A hollow fastener holds the two halves of a lamp's elbow together and lets the wires through. Heights are from the end of the stem that it screws into.

- Stem: steel, 9.45 mm outside, 5/16-40 thread inside, 7 mm deep.
- It is tightened to 1 N m and must seat hard on the stem's end.
- It holds down a spring ring round the stem, 9.6 mm inside and 11.8 mm outside, which pushes up with 110 N.
- It goes in down a 12.1 mm bore, and the driver must reach it there.
- A 4.8 mm wire sleeve runs through it, and moves a little as the arm turns.
- The sleeve then leaves sideways through a 7 mm hole centred 4.2 mm up, so nothing may stand higher than 1.5 mm.
- 20,000 a year.

Between the wires and the thread there is little metal to share out. A 6 mm bore leaves the sleeve room to turn. The thread relief, 7.15 mm across, then has a wall of 0.57 mm, the weakest place. Tightening to 1 N m pulls it with roughly 630 N, or 53 MPa, which brass takes easily.

The relief is 1.3 mm long, so the thread ends before the shoulder and the flange seats flat on the stem. The nipple reaches 6 mm in, 1 mm short of the thread's end.

The flange is 11.5 mm across: 0.3 mm clear of the bore all round, and overlapping the spring by nearly 1 mm. It is 1.2 mm thick. A hexagon would stand in the way of the wires, so two milled notches, 0.6 mm deep, take a pin driver. They stay clear of the bore, whose edges are chamfered.

C360 brass bar is turned and threaded.

The part in FreeCAD (millimetres):

```python
"""Pivot nipple, drawn upside down: z = 0 is the stem's end, and +z runs down into the stem."""

import FreeCAD as App
import Part
from FreeCAD import Vector

PIVOT_THREAD = (7.94, 0.635)  # 5/16-40
EDGE = 0.4
LEAD = 0.3
FLANGE_D, FLANGE_T, PIVOT_L, PIVOT_BORE, RELIEF_D, RELIEF_W = 11.5, 1.2, 6, 6, 7.15, 1.3
NOTCH_R, NOTCH_H = 5, 0.6  # two notches for a pin driver, clear of the wires
SLOT_W = 1.5

profile = [
    (FLANGE_D / 2, -FLANGE_T),
    (FLANGE_D / 2, 0),
    (RELIEF_D / 2, 0),
    (RELIEF_D / 2, RELIEF_W),
    (PIVOT_THREAD[0] / 2, RELIEF_W),
    (PIVOT_THREAD[0] / 2, PIVOT_L - EDGE),
    (PIVOT_THREAD[0] / 2 - EDGE, PIVOT_L),
    (PIVOT_BORE / 2 + LEAD, PIVOT_L),  # spares the wire sleeve
    (PIVOT_BORE / 2, PIVOT_L - LEAD),
    (PIVOT_BORE / 2, -FLANGE_T + LEAD),
    (PIVOT_BORE / 2 + LEAD, -FLANGE_T),
]
points = [Vector(r, 0, z) for r, z in profile]
nipple = Part.Face(Part.makePolygon(points + points[:1])).revolve(
    Vector(0, 0, 0), Vector(0, 0, 1), 360
)

x_out = FLANGE_D - NOTCH_R
a = Vector(NOTCH_R, -SLOT_W / 2, -FLANGE_T)
b = Vector(x_out, -SLOT_W / 2, -FLANGE_T)
c = Vector(x_out, SLOT_W / 2, -FLANGE_T)
d = Vector(NOTCH_R, SLOT_W / 2, -FLANGE_T)
inner_end = Part.Arc(d, Vector(NOTCH_R - SLOT_W / 2, 0, -FLANGE_T), a)
outline = Part.Wire(
    [
        Part.LineSegment(a, b).toShape(),
        Part.LineSegment(b, c).toShape(),
        Part.LineSegment(c, d).toShape(),
        inner_end.toShape(),
    ]
)
notch = Part.Face(outline).extrude(Vector(0, 0, NOTCH_H))
notches = [notch, notch.rotated(Vector(0, 0, 0), Vector(0, 0, 1), 180)]

result = nipple.cut(notches)
Part.show(result)
```
